Eighty a year are needed of a pivot foot that joins links and actuators to flat plates in a gait trainer. From the foot's middle on the plate, a 12 mm pin lies along x, 46 mm up, in a bronze bush 12 × 14 × 8; the part that comes to it is a fork with a slot 8.4 mm wide, which is 16 deep behind the pin where the fork comes straight toward the plate, and 28 where it comes from the side, along y or at a slant. The plate offers M6 threads at x ±12, y ±32, and two 6 mm dowels, 8 mm proud, at (−12, −14) and (12, 14), whose spacing is only as good as ordinary drilling. The worst load is 6.7 kN along y at the pin, in either direction, with slow swinging and no lubrication.

One lug in the middle of a wide foot suits the fork, and puts the pin in double shear. The block is milled from 6061-T6: 36 × 80 mm, 10 thick, with an 8 mm lug that leaves 0.2 mm of play on each side.

Round the 14 mm bush seat the nose has a radius of 12. That leaves 5 mm of wall. The pin presses the bush with 6,700 / (12 × 8) = 70 MPa. Plain bronze doesn't bear that: it is good for about 40 MPa when it moves, and only with grease. So the bush is one with a PTFE liner on a bronze back, in the same size, which bears 80 MPa dry in slow swinging. The liner needs a smooth pin, so one ground to Ra 0.4 µm is asked of the pin's designer. The lug widens to the foot's full 80 mm, as the load tips it along y. Tipping pulls each M6 on the loaded side with 6,700 × 46 / 72 / 2 = 2.1 kN.

One dowel enters a reamed hole and places the block. The other enters a slot 6.05 wide that points at that hole, with 1 mm of travel, so it only stops rotation and the spacing needs no close tolerance.

The lug's top tapers on both flanks, to lead the fork over it.

CAD program (FreeCAD, mm):

```python
"""Pivot block."""

import math
import FreeCAD as App
import Part
from FreeCAD import Vector

X, Y, Z = Vector(1, 0, 0), Vector(0, 1, 0), Vector(0, 0, 1)
SIDES = (-1, 1)
CLEARANCE = {3: 3.4, 4: 4.5, 5: 5.5, 6: 6.6, 8: 9}
LEAD_IN = 0.5
BLOCK_DOWEL = (6, 16)
BUSH_D = 14  # seat of a bush 12 x 14 x 8 with a PTFE liner on a bronze back, as it runs dry
LUG_T, LUG_R, LUG_FOOT, PIN_H = 8, 12, 4, 46
LUG_LEAD, LUG_LEAD_ANGLE = 1.5, 30  # on each flank of a lug's nose, to lead a fork over it
BLOCK_L, BLOCK_W, BLOCK_T, BLOCK_HOLES = 80, 36, 10, (24, 64)
BLOCK_DOWELS = [Vector(side * BLOCK_HOLES[0] / 2, side * 14, 0) for side in SIDES]  # the first places the block by a reamed hole, the second clocks it by a slot
DOWEL_SLOT_W, DOWEL_SLOT_TRAVEL = BLOCK_DOWEL[0] + 0.05, 1  # the slot points at the hole, and so takes up the dowels' distance


def seat(d, depth, origin, into):
    """A reamed or bored hole with its lead-in."""
    hole = Part.makeCylinder(d / 2, depth, origin, into)
    return hole.fuse(Part.makeCone(d / 2 + LEAD_IN, d / 2, LEAD_IN, origin, into))


def gable(x, half, foot, radius, height):
    """An outline across x that stands on z = 0, rises upright by foot, and runs up to a round nose about (0, height)."""
    reach = math.hypot(half, height - foot)
    touch = math.atan2(foot - height, half) + math.acos(radius / reach)
    nose = (radius * math.cos(touch), height + radius * math.sin(touch))
    left, right = Vector(x, -nose[0], nose[1]), Vector(x, nose[0], nose[1])
    sides = Part.makePolygon([left, Vector(x, -half, foot), Vector(x, -half, 0), Vector(x, half, 0), Vector(x, half, foot), right])
    arc = Part.Arc(right, Vector(x, 0, height + radius), left).toShape()
    return Part.Face(Part.Wire(sides.Edges + [arc]))


def lug(x, half, plate, height, bore):
    """A pivot lug across x, on a plate of that thickness."""
    body = gable(x - LUG_T / 2, half, plate + LUG_FOOT, LUG_R, height).extrude(X * LUG_T)
    top, down = height + LUG_R, LUG_LEAD / math.tan(math.radians(LUG_LEAD_ANGLE))
    for side in SIDES:
        flank = x + side * LUG_T / 2
        low = Vector(flank + side * LUG_LEAD, -half, top - 2 * down)
        outer = Vector(flank + side * LUG_LEAD, -half, top)
        inner = Vector(flank - side * LUG_LEAD, -half, top)
        lead = Part.Face(Part.makePolygon([low, outer, inner, low]))
        body = body.cut(lead.extrude(Y * (2 * half)))
    return body.cut(seat(bore, LUG_T, Vector(x + LUG_T / 2, 0, height), -X))


def slot(start, end, width, depth):
    """A slot that rises from the middles of its two ends."""
    along = (end - start).normalize() * (width / 2)
    across = Z.cross(along)
    outline = Part.Wire([
        Part.LineSegment(start - across, end - across).toShape(),
        Part.Arc(end - across, end + along, end + across).toShape(),
        Part.LineSegment(end + across, start + across).toShape(),
        Part.Arc(start + across, start - along, start - across).toShape(),
    ])
    return Part.Face(outline).extrude(Z * depth)


DOWEL_SLOT = [BLOCK_DOWELS[1] + Vector(BLOCK_DOWELS[1]).normalize() * (side * DOWEL_SLOT_TRAVEL / 2) for side in SIDES]  # the middles of its two ends

block = Part.makeBox(BLOCK_W, BLOCK_L, BLOCK_T, Vector(-BLOCK_W / 2, -BLOCK_L / 2, 0))
for i in SIDES:
    for j in SIDES:
        place = Vector(i * BLOCK_HOLES[0] / 2, j * BLOCK_HOLES[1] / 2, 0)
        block = block.cut(Part.makeCylinder(CLEARANCE[6] / 2, BLOCK_T, place))

block = block.cut(slot(*DOWEL_SLOT, DOWEL_SLOT_W, BLOCK_T))
slot_rim = [
    e for e in block.Edges
    if abs(e.CenterOfMass.z) < 1e-6 and e.CenterOfMass.distanceToPoint(BLOCK_DOWELS[1]) < DOWEL_SLOT_W
]
block = block.makeChamfer(LEAD_IN, slot_rim)
block = block.cut(seat(BLOCK_DOWEL[0], BLOCK_T, BLOCK_DOWELS[0], Z))
block = block.fuse(lug(0, BLOCK_L / 2, BLOCK_T, PIN_H, BUSH_D)).removeSplitter()

result = block
Part.show(result)
```
